This is the lower leg and foot of a small walking toy made of wood. Coordinates start at the knee joint, with x towards the ankle joint and y up.

- Knee at (0, 0) and ankle at (30.5, 0), each on a 2 mm steel pin that must turn freely.
- A round rubber pad, 9 mm across and 2 mm thick, is stuck to the outer face with its centre at (-2.5, -26.7). Only the rubber may touch the floor.
- In use the plate tilts about the knee, with the ankle from 3 degrees below the knee's level to 36 degrees above it.
- The upper leg moves in the same layer. The edge of its eye comes down to 3.9 mm above the knee-ankle line.
- The layer is 3.2 mm thick, reckoned for 3 mm sheet, which is supplied up to 3.3 mm thick. Collars on the pins hold the layers together. They are pushed on last, over a slip of card that leaves the play.
- The floor pushes up with about 8 N at worst.

60,000 are needed a year.

The floor rule shapes the toe. The wood ends in a 2.8 mm radius placed so that the pad's edge stands below it at every tilt: 0.6 mm when the plate is level, and more as it tips up. A larger toe would touch first and skid.

Above the knee-ankle line the edge rises only 0.5 mm between the eyes, so the upper leg still passes with about 3.5 mm to spare. Both eyes have a 3.5 mm radius round 2.2 mm holes, which leaves 2.4 mm of wood and lets the pins turn freely.

From the toe the plate widens to about 12 mm halfway up and runs out to the ankle, with a hollow heel and instep. The 8 N is small for that section. Plywood of 3 mm fits the layer with 0.2 mm of play. A sheet of 3.3 mm is 0.1 mm too thick for it, so the outer layers and the collars must then sit further out, which the slip of card sees to. The crossed plies suit a shape whose narrow toe points one way and whose top edge runs the other. The laser cuts it in one pass.

The model, in build123d:

```python
"""Foot plate."""

from math import atan2, cos, degrees, hypot, radians, sin
from build123d import *

PLAY = 0.2  # in slots and pivots, and between the layers of a leg
PLY = 3
PIN_D = 2
PIVOT_D = PIN_D + PLAY
FOOT_OUT = 30.5  # knee to ankle: longer than the upper leg's matching edge (29 between pivots), so that the ankle stays 30 degrees off its dead centre
EYE_R = 3.5
EYE_BLEND = 1.5
TOE, TOE_R = (-2, -27.8), 2.8  # from the knee, along and across the foot plate's top edge
TOE_ARC = (-32, -115, 158)
FOOT_ROOT, FOOT_CROWN, FOOT_INSTEP, FOOT_HEEL = 3, 0.5, (13.3, -12), (-1, -14)


def polar(r, angle, origin=(0, 0)):
    return origin[0] + r * cos(radians(angle)), origin[1] + r * sin(radians(angle))


def heading(a, b):
    return degrees(atan2(b[1] - a[1], b[0] - a[0]))


def bowed(a, b, rise):
    """Three points of an arc from a to b that bows to the left by rise."""
    return a, polar(rise, heading(a, b) + 90, ((a[0] + b[0]) / 2, (a[1] + b[1]) / 2)), b


def eye_corners(outline, eyes):
    """The corners where an outline runs into its round eyes."""
    corners = [v for v in outline.vertices() if any(abs(hypot(v.X - x, v.Y - y) - EYE_R) < 0.01 for x, y in eyes)]
    rims = [e for e in outline.edges().filter_by(GeomType.CIRCLE) if abs(e.radius - EYE_R) > 0.01]
    return [v for v in corners if any(e.distance_to(v) < 0.01 for e in rims)]


knee, front = (0, 0), (FOOT_OUT, 0)
knee_root, front_root = (-FOOT_ROOT, 0), (front[0], -FOOT_ROOT)
toe_front, toe_tip, toe_rear = (polar(TOE_R, angle, TOE) for angle in TOE_ARC)
with BuildPart() as foot:
    with BuildSketch() as outline:
        with BuildLine():
            ThreePointArc(*bowed(knee_root, front, FOOT_CROWN))
            Line(front, front_root)
            ThreePointArc(front_root, FOOT_INSTEP, toe_front)
            ThreePointArc(toe_front, toe_tip, toe_rear)
            ThreePointArc(toe_rear, FOOT_HEEL, knee_root)
        make_face()
        with Locations(knee, front):
            Circle(EYE_R)
        fillet(eye_corners(outline, (knee, front)), EYE_BLEND)
    extrude(amount=PLY)
    with Locations(knee, front):
        Hole(PIVOT_D / 2)

result = foot.part
```
